A vacuum's brush roller is driven at one end. At the other it needs a support that users can lift out with the roller and put back without thinking.

Measure along the roller's axis from its end face. A 3 mm pin stands out there and carries a ball bearing, 7 mm outside and 3 mm wide, from 1 to 4 mm. Two V-shaped saddles, one above in the frame and one below in the guard, close round the support. They are 1.6 mm thick, centred at 8 mm, and together leave a square of 11.6 mm standing on its corner, with its corners rounded to 2.55 mm. The guard has a stop at 11.4 mm.

The roller turns at 1,100 rpm and pushes sideways with up to 6 N. Hair and dust are everywhere. Quantity: 100,000 a year.

The bearing's drag would spin a round support in its seat. The saddles' square prevents that, so the cap is a square of 11.5 mm with corners rounded to 2.5 mm. The V also turns it into place when the user drops the roller in.

It is an ABS moulding, 10 mm long, from 1 to 11 mm, which leaves 0.4 mm to the stop. The bearing is pressed into a 6.92 mm seat. Behind it a shallow recess keeps the turning inner ring free, and a closed web keeps dirt from the outer side away. The side facing the roller stays open, and hair can still get in there.

The outer end is hollow, with walls of about 1.5 mm, so that the square doesn't sink. The cap is widest at the bottom of the bearing's seat, where the mould parts, and tapers both ways; at the saddles that leaves about 0.1 mm of play per face.

The part in build123d (millimetres):

```python
"""End cap. z runs outward from its inner face, which lies 1 mm from the roller's end face; END_CAP_Y counts from the roller's middle."""

from math import atan2, cos, radians, sin, sqrt, tan
from build123d import *

THIN = 1.6
DRAFT = 1.0
DEEP = 0.6
GRIP = 0.08
LEAD_IN = 0.3
CAP_BEARING = (3, 7, 3)
END_CAP = 11.5
END_CAP_Y = (81, 91)


def polar(radius, angle, centre=(0, 0)):
    return centre[0] + radius * cos(radians(angle)), centre[1] + radius * sin(radians(angle))


def disc(diameter, at=(0, 0)):
    return lambda inset: Wire.make_circle(diameter / 2 - inset, Plane((*at, 0)))


def rounded(*corners):
    """A polygon through corners (x, y, radius)."""
    area = sum(a[0] * b[1] - a[1] * b[0] for a, b in zip(corners, corners[1:] + corners[:1]))
    corners = corners if area > 0 else corners[::-1]

    def wire(inset):
        turns = []
        for before, (x, y, radius), after in zip(corners[-1:] + corners[:-1], corners, corners[1:] + corners[:1]):
            corner = Vector(x, y)
            come, go = (corner - Vector(*before[:2])).normalized(), (Vector(*after[:2]) - corner).normalized()
            turn = atan2(come.cross(go).Z, come.dot(go))
            inward, hand = Vector(-come.Y - go.Y, come.X + go.X).normalized(), 1 if turn > 0 else -1
            corner += inward * (inset / cos(turn / 2))
            radius = max(radius - hand * inset, 0.2) if radius else 0
            reach = radius * tan(abs(turn) / 2)
            turns.append((corner - come * reach, corner + inward * (hand * radius * (1 / cos(turn / 2) - 1)), corner + go * reach))
        return chain(turns)
    return wire


def chain(turns):
    """Arcs (start, middle, end) and the lines between them."""
    edges = []
    for (start, middle, end), following in zip(turns, turns[1:] + turns[:1]):
        if (end - start).length > 1e-6:
            edges.append(Edge.make_three_point_arc(start, middle, end))
        edges.append(Edge.make_line(end, following[0]))
    return Wire(edges)


def drafted(outline, z0, z1, draft=DRAFT, inset=0, on=Plane.XY, corner=0):
    """The outline, true at z0 and drawn in by the draft toward z1, where its edge has the corner's radius."""
    first = outline(inset).moved(Pos(0, 0, z0))
    if draft:
        body = Solid.make_loft([first, outline(inset + abs(z1 - z0) * tan(radians(draft))).moved(Pos(0, 0, z1))], ruled=True)
    else:
        body = Solid.extrude(Face(first), (0, 0, z1 - z0))
    if corner:
        body = body.fillet(corner, body.faces().sort_by(Axis.Z, reverse=z1 > z0)[0].edges())
    return body.moved(on.location)


def pad(outlines, z0, z1, draft=DRAFT, inset=0, on=Plane.XY, mode=Mode.ADD, corner=0):
    add([drafted(outline, z0, z1, draft, inset, on, corner) for outline in (outlines if isinstance(outlines, list) else [outlines])], mode=mode)


def pocket(outlines, z0, z1, draft=DRAFT, inset=0, on=Plane.XY, corner=0):
    pad(outlines, z0, z1, draft, inset, on, Mode.SUBTRACT, corner)


def holes(places, diameter, z0, z1, draft=0, on=Plane.XY):
    pocket([disc(diameter, at) for at in places], z0, z1, draft, on=on)


def lead_ins(places, diameter, mouth, way):
    """Chamfers at the mouths of holes that run up (way 1) or down from there."""
    holes(places, diameter + 2 * LEAD_IN, mouth, mouth + way * (LEAD_IN + 0.1), 45)


def end_cap_section(at):
    """A square on its corner: the V saddles of frame and guard turn it into place and keep it from spinning."""
    return rounded(*[(at[0] + x, at[1] + y, 2.5) for x, y in (polar(END_CAP / sqrt(2), angle) for angle in range(0, 360, 90))])


length, (bore, outside, width) = END_CAP_Y[1] - END_CAP_Y[0], CAP_BEARING
outside -= GRIP
with BuildPart() as cap:
    for end in (0, length):
        pad(end_cap_section((0, 0)), width, end)
    holes([(0, 0)], outside, 0, width)
    lead_ins([(0, 0)], outside, 0, 1)
    holes([(0, 0)], outside - 1.4, width, width + 1.5)  # room for the inner ring
    pocket(end_cap_section((0, 0)), length, width + 3.5, DEEP, THIN)

result = cap.part
```
